Three standoffs connect the cover top of a vacuum sensor head to the deck below it, and since the customer's bracket bolts to the cover, they carry the remaining 1.3 kg of the head. From the deck's top face as datum, an M3 thread runs 6.8 mm down through the deck and the cover's underside rests 8 mm up; a vented stainless captive screw then reaches 5 mm below that underside, threaded M3 over its last 3 mm. The cover has its own M3 thread from 1.5 to 3 mm above its underside, which the screw must leave before it engages the standoff, or it cannot draw the cover down. Screws are undone at service, dry, after bakes at 130 °C; plan for 600 a year.

The captive screw decides the inside. When its thread leaves the cover, its tip is 1.5 mm below the cover's underside. The standoff therefore starts with a plain 3.4 mm mouth, 2 mm deep, so the screw is free for 0.5 mm between the two threads. The M3 thread then runs to 5.8 mm, 0.8 mm past the tightened screw's tip.

Phosphor bronze is chosen because stainless screws tend to gall in stainless threads when dry and clean. It turns easily from bar, with stud, shoulder and bore on one axis.

The 6 mm stud stays inside the 6.8 mm deck, and its undercut lets the 7 mm shoulder seat flat. The undercut is the weakest section, 2.3 mm across: if one standoff carried everything, 13 N / 4.15 mm² is 3 MPa. A screwdriver slot 1.2 mm deep drives it in and ends within the plain mouth, clear of the thread.

The part in CadQuery (millimetres):

```python
"""Pillar."""

import cadquery as cq

PITCH = {2: 0.4, 3: 0.5}
CLEAR = {2: 2.4, 3: 3.4}
RELIEF = 1.4  # of a thread's undercut, in pitches off the diameter
EDGE = 0.3
RELIEF_L = 1.1
PILLAR_D = 7
PILLAR_H = 8
PILLAR_STUD = 6
PILLAR_BLIND, PILLAR_MOUTH, PILLAR_SLOT = (5.8, 6.6), 2, (1.2, 1.2)


def stud(body, d, pitch, length):
    """A male thread that points down, with its relief."""
    return (
        body.faces("<Z").workplane()
        .circle((d - RELIEF * pitch) / 2).extrude(RELIEF_L)
        .faces("<Z").workplane()
        .circle(d / 2).extrude(length - RELIEF_L)
        .faces("<Z").edges().chamfer(EDGE)
    )


pillar = cq.Workplane("XY").circle(PILLAR_D / 2).extrude(PILLAR_H)
pillar = stud(pillar, 3, PITCH[3], PILLAR_STUD)
pillar = (
    pillar.faces(">Z").workplane()
    .cboreHole(3 - PITCH[3], 3, PILLAR_BLIND[0], PILLAR_BLIND[1])
    .faces(">Z").workplane()
    .hole(CLEAR[3], PILLAR_MOUTH)
)

slot_width, slot_depth = PILLAR_SLOT
result = pillar.cut(
    cq.Workplane("XY", origin=(0, 0, PILLAR_H)).box(10, slot_width, 2 * slot_depth)
)
```
